Airspeed is measured by a probe ahead of the left wing. This piece carries the probe, fairs it into its socket and supplies the static pressure.

Take the centre of the socket's front face as datum, with z pointing ahead. The socket is 26 in diameter there and has a spigot of 13.7, 12 long. The probe is 8 in diameter and its shoulder sits at z 63. Behind that it has a shank of 5.96, 8 long, then a nipple of 2.8, 5 long, for a 3 mm hose that runs back through the socket. A second hose opens at the spigot's end and must receive outside static pressure, from above and below.

Flight is at up to 25 m/s, in damp air. Grass and hands will knock it. We build 150 a year.

The piece is round throughout, so it is turned from 6061 aluminium, which takes knocks at a thin front end better than a printed cone would.

It tapers from 26 mm, flush with the socket, to 9.6 mm behind the 8 mm probe. From the rear, a 14 mm bore runs 32 mm deep. Its first 12 mm take the spigot; the rest is a chamber for static pressure. A 6 mm bore continues to the front, fits the probe's shank and lets the 3 mm hose through. The wall is thinnest, 1.8 mm, at the step between the bores and at the front edge.

One 1.5 mm hole is drilled straight across at z 20, clear of the spigot, and gives one port on top and one below. Errors from pitching then partly cancel. The ports lie on a 7 deg slope, not on a parallel tube, so the reading needs calibrating in flight.

CAD program (build123d, mm):

```python
"""Pitot cone."""

from build123d import *

CONE_Y = 254
SOCKET_Y = 317
CONE_LENGTH = SOCKET_Y - CONE_Y
CONE_R, CONE_BORES, STATIC_PORT = (4.8, 13), ((14, 32), (6, CONE_LENGTH)), 20


def turned(profile):
    """A piece turned about z from its (radius, z) outline."""
    with BuildPart() as piece:
        with BuildSketch(Plane.XZ):
            with BuildLine():
                Polyline(*profile, close=True)
            make_face()
        revolve(axis=Axis.Z)
    return piece.part


(wide, deep), (narrow, _) = CONE_BORES
with BuildPart() as cone:
    add(turned([(wide / 2, 0), (CONE_R[1], 0), (CONE_R[0], CONE_LENGTH), (narrow / 2, CONE_LENGTH), (narrow / 2, deep), (wide / 2, deep)]))
    with Locations(Location((0, 0, STATIC_PORT), (0, 90, 0))):
        Cylinder(0.75, 40, mode=Mode.SUBTRACT)

result = cone.part
```
